This piece fixes a wheel motor inside the nose of a rover's drive unit. It sits dry, behind the seals.

Datum is the motor's front face. The motor is 42 mm across, with a boss 25 mm in diameter and 2.5 mm high, and four M4 threads, 8 mm deep, on a 32 mm circle. The nose has a 42.1 mm bore that ends in a step 8.9 mm ahead of the datum. Behind that step a 20 x 32 x 7 bearing starts at 9.0 mm; its outer ring must be kept in place, its inner ring must turn freely. A 20 mm axle socket turns in the middle, from 4 mm ahead of the datum on. Two M4 countersunk screws come in radially through the nose, opposite each other, 4 mm ahead of the datum.

Torque peaks at 7.8 N·m. Forty a year.

Motor, bearing and nose leave room for a disc 42 mm across and 8.9 mm thick, so I turn one from 6061 bar. Thickness matters most: seated on the nose's step, it leaves the bearing 0.1 mm of end play.

A 25.05 mm recess, 3 mm deep, centres the motor on its boss. The bore then narrows to 22 mm, 1 mm clear of the turning socket all round. On the bearing's side it opens to 28 mm for the last millimetre, so only the outer ring can touch.

The four motor screws have to disappear below that face. Their 7.5 mm counterbores stop 4.5 mm from the motor, which sinks a 4 mm head by 0.4 mm and puts 5.5 mm of an M4 x 10 into the motor.

Two radial M4 threads take the nose's screws, set midway between the counterbores. At 21 mm radius each carries 7.8 / 0.021 / 2 = 186 N. It stays bare, as no water reaches it.

CAD program (build123d, mm):

```python
"""Motor mount. The motor's front face, the datum, lies at z = 132; z runs on from there towards the bearing."""

import math
from collections import namedtuple
from build123d import *

Z = Vector(0, 0, 1)
EDGE = 0.5  # lead-in on turned edges
END_PLAY = 0.1  # beside a bearing's outer ring
PITCH = {2.5: 0.45, 3: 0.5, 4: 0.7, 5: 0.8, 6: 1, 8: 1.25, 10: 1, 12: 1, 16: 1.5}
CLEAR = {2.5: 2.7, 3: 3.4, 4: 4.5, 5: 5.5, 6: 6.6}
Drilling = namedtuple("Drilling", "at along d depth tap thread ream sink", defaults=(0, 0, 0, 0))


def plain(at, along, d, depth, sink=0):
    return Drilling(Vector(at), Vector(along), d, depth, sink=sink)


def tapped(at, along, size, thread):
    """A thread of that depth, drilled two pitches deeper."""
    return Drilling(Vector(at), Vector(along), round(size - PITCH[size], 2 if size < 3 else 1), thread + 2 * PITCH[size], size, thread)


def polar(r, angle, z=0):
    return Vector(r * math.cos(math.radians(angle)), r * math.sin(math.radians(angle)), z)


def spaced(count, first=0):
    return [first + k * 360 / count for k in range(count)]


def stepped(start, *steps, edge=EDGE, bore=False, sharp=None):
    """A turned contour as (diameter, z) points, with its outer edges broken, except at z = sharp.
    A step (d, z) runs straight to z; a step (d, z, d_end) is a cone; a step of diameter 0 is solid metal in a bore."""
    way, points, z = -1 if bore else 1, [], start
    for k, (d, end, *cone) in enumerate(steps):
        last = cone[0] if cone else d
        lower = k == 0 or way * (d - (steps[k - 1][2:] or steps[k - 1])[0]) > 2 * edge
        upper = end != sharp and (k == len(steps) - 1 or way * (last - steps[k + 1][0]) > 2 * edge)
        points += [(d - way * 2 * edge, z), (d, z + edge)] if lower and d and not cone else [(d, z)]
        points += [(last, end - edge), (last - way * 2 * edge, end)] if upper and d and not cone else [(last, end)]
        z = end
    return [p for k, p in enumerate(points) if k == 0 or p != points[k - 1]]


def half_section(contour):
    """The face between a contour and the axis, to be revolved."""
    points = [p for p in contour if p[0]]
    with BuildSketch(Plane.XZ) as section:
        Polygon((0, points[0][1]), *[(d / 2, z) for d, z in points], (0, points[-1][1]), align=None)
    return section.sketch


def drilled(holes):
    """What drills, taps, reamers and countersinks take out."""
    cutters = []
    for hole in holes:
        wide, point = hole.tap or hole.ream or hole.d, hole.d / 2 / math.tan(math.radians(59))
        mouth = [(hole.sink, -1), (hole.sink, 0), (wide, (hole.sink - wide) / 2)] if hole.sink else [(wide, -1)]
        shank = [(wide, hole.thread), (hole.d, hole.thread)] if hole.thread else []
        with BuildPart() as cutter:
            with BuildSketch(Plane.XZ):
                Polygon((0, -1), *[(d / 2, z) for d, z in mouth + shank], (hole.d / 2, hole.depth), (0, hole.depth + point), align=None)
            revolve(axis=Axis.Z)
        cutters.append(Plane(hole.at, z_dir=hole.along).location * cutter.part.solid())
    return cutters


AXLE_D = 12
Gearmotor = namedtuple("Gearmotor", "d gear can encoder shaft flat reach boss boss_h circle screw deep")
WHEEL_MOTOR = Gearmotor(42, 50, 60, 10, AXLE_D, 0, 20, 25, 2.5, 32, 4, 8)
MOTOR_FACE = 132
SOCKET_BEARING_AT = 141
NOSE_SCREW_AT = 136
MOUNT_END = SOCKET_BEARING_AT - END_PLAY
MOUNT_COUNTERBORE = (7.5, MOTOR_FACE + 4.5)  # diameter, floor
MOUNT_OUT = stepped(MOTOR_FACE, (WHEEL_MOTOR.d, MOUNT_END))
MOUNT_BORE = stepped(MOTOR_FACE, (WHEEL_MOTOR.boss + 0.05, MOTOR_FACE + 3), (22, MOUNT_END - 1), (28, MOUNT_END), bore=True, edge=0.3)
MOUNT_HOLES = [plain(polar(WHEEL_MOTOR.circle / 2, a, MOUNT_END), -Z, CLEAR[4], MOUNT_END - MOTOR_FACE + 1) for a in spaced(4, 45)]
MOUNT_TAPS = [tapped(polar(WHEEL_MOTOR.d / 2, a, NOSE_SCREW_AT), polar(-1, a), 4, 12) for a in spaced(2)]

with BuildPart() as mount:
    revolve(half_section(MOUNT_OUT), Axis.Z)
    revolve(half_section(MOUNT_BORE), Axis.Z, mode=Mode.SUBTRACT)
    with Locations(*[hole.at for hole in MOUNT_HOLES]):
        CounterBoreHole(CLEAR[4] / 2, MOUNT_COUNTERBORE[0] / 2, MOUNT_END - MOUNT_COUNTERBORE[1], depth=MOUNT_HOLES[0].depth)
    add(drilled(MOUNT_TAPS), mode=Mode.SUBTRACT)

result = mount.part
```
